This part joins a rover's swing arm to its wheel bearings and holds the drive motor. The datum is the arm's outer face, with z outward along the wheel's axis.

- Arm: two plates with 50 mm bores, inner face at z = -35. Four M6 screws on a 64 mm circle reach z = 10. A cover enters the bore 2 mm from the inner side.
- Motor: 42 mm diameter, face at z = 59, body running inward. Pilot 25 × 2.5 mm, four M4 threads on 32 mm.
- Bearings: two 6901 (12 × 24 × 6), 10 mm apart, from z = 83 to 105. A 42 mm cap with a 1 mm pilot closes them; its M4 screws run through to the motor.
- A 21 mm collar on the axle must pass in from outside. Its set screw, at z = 78.5, needs a key from the side.

The wheel's rim leaves 98 mm inside diameter. Load: 490 N across the axis at z = 89. Sand must stay out. Six a year.

Everything lies on one axis, so I turn it from 6061-T6 bar, 138.5 mm long. A 49.95 mm spigot runs through both arm plates to z = -32.5, just short of the cover. It centres the carrier and shuts the motor in.

The 76 mm flange is 19 mm thick and takes four M6 threads, 12 mm deep in blind holes. From there the outside steps down to 42 mm, matching the cap. At z = 48, 490 N acts 41 mm away: 20 N m on a 52 mm tube with a 43 mm bore, under 3 MPa.

The motor sits against a shoulder and centres in a 25.1 mm bore. The 24 mm bearing seat ends at a lip with a 22 mm hole, which stops the outer ring and lets the collar pass. On the bearing's side the lip's edge has no lead-in and is broken by 0.1 mm at most, so that the shoulder stands about 1 mm high. A 0.5 mm lead-in would open the lip to 23 mm there and leave a shoulder of only 0.5 mm, and the ring's rounded corner takes 0.3 mm or more of that. Four 4.5 mm holes carry the long screws. One radial M6 hole admits the key and is plugged afterwards.

The part in CadQuery (millimetres):

```python
"""Wheel carrier."""

import math
import cadquery as cq

EDGE = 0.5  # lead-in on turned edges
CLEAR = {3: 3.4, 4: 4.5, 5: 5.5, 6: 6.6, 12: 13}  # clearance holes
SLIP = 0.05  # taken off a shaft that slides in


def steps(start, *lands, bore=False):
    """Outline (diameter, z) of a turned face from lands (diameter, end), with a lead-in on each free corner."""
    way, points = (1 if bore else -1), []
    for k, (d, end) in enumerate(lands):
        before, after = (way * (lands[n][0] - d) if 0 <= n < len(lands) else math.inf for n in (k - 1, k + 1))
        a, b = (max(min(EDGE, step / 2, (end - start) / 3), 0) for step in (before, after))
        points += [(d + 2 * way * a, start), (d, start + a), (d, end - b), (d + 2 * way * b, end)]
        start = end
    return [p for k, p in enumerate(points) if k == 0 or math.dist(p, points[k - 1]) > 1e-6]


def polar(radius, angle):
    return radius * math.cos(math.radians(angle)), radius * math.sin(math.radians(angle))


def circle_of(diameter, count, first=0):
    return [polar(diameter / 2, first + k * 360 / count) for k in range(count)]


PLATE_T = 5
PLATE_GAP = 25
ARM_W = PLATE_GAP + 2 * PLATE_T
HUB_R = 40
HUB_BORE = 50
HUB_PCD = 64
HUB_SCREWS = circle_of(HUB_PCD, 4)
MOTOR_PILOT = 25
MOTOR_PCD = 32
BEARING_D = 24  # 6901
BEARING_W = 6
COLLAR_L = 12
COLLAR_SCREW = 7.5
LIP_D = 22
LIP_T = 1.5
MOTOR_FACE = 59
SEAT_START = 83
BEARING_GAP = 10
CAP_PILOT = 1
SEAT_END = SEAT_START + 2 * BEARING_W + BEARING_GAP
CARRIER_L, CARRIER_NOSE, CARRIER_THREAD, CARRIER_WAY = SEAT_END + CAP_PILOT, 42, 12, MOTOR_PILOT + 2 * SLIP
COVER_PILOT = 2
CARRIER_START = COVER_PILOT + 0.5 - ARM_W  # the spigot runs through both plates, and shuts the motor in
CARRIER_OUT = steps(CARRIER_START, (HUB_BORE - SLIP, 0), (76, 19), (64, 48), (52, MOTOR_FACE + 5), (CARRIER_NOSE, CARRIER_L))
CARRIER_BORE = steps(CARRIER_START, (45, MOTOR_FACE - 20), (43, MOTOR_FACE), (CARRIER_WAY, SEAT_START - LIP_T), (LIP_D, SEAT_START), (BEARING_D, CARRIER_L), bore=True)
CARRIER_BORE = [(LIP_D, z) if z == SEAT_START and d < BEARING_D else (d, z) for d, z in CARRIER_BORE]  # no lead-in where the lip stops the bearing: break the edge by 0.1 at most
MOTOR_SCREWS, COUPLING_AT = circle_of(MOTOR_PCD, 4, 45), SEAT_START - COLLAR_L + COLLAR_SCREW


def turned(outside, bore):
    """A turned piece: its half section, revolved about z."""
    section = [(d / 2, z) for d, z in outside + bore[::-1]]
    return cq.Workplane("XZ").polyline(section).close().revolve(360, (0, 0, 0), (0, 1, 0))


hub_threads = cq.Workplane("XY").pushPoints(HUB_SCREWS).circle(3).extrude(CARRIER_THREAD)  # M6
hub_drills = cq.Workplane("XY").pushPoints(HUB_SCREWS).circle(2.5).extrude(CARRIER_THREAD + 3)
motor_holes = (
    cq.Workplane("XY", origin=(0, 0, MOTOR_FACE))
    .pushPoints(MOTOR_SCREWS)
    .circle(CLEAR[4] / 2)
    .extrude(CARRIER_L)
)
coupling_way = cq.Workplane("YZ", origin=(0, 0, COUPLING_AT)).circle(3).extrude(HUB_R)  # M6: the way to the set screw, plugged

result = (
    turned(CARRIER_OUT, CARRIER_BORE)
    .cut(hub_threads)
    .cut(hub_drills)
    .cut(motor_holes)
    .cut(coupling_way)
)
```
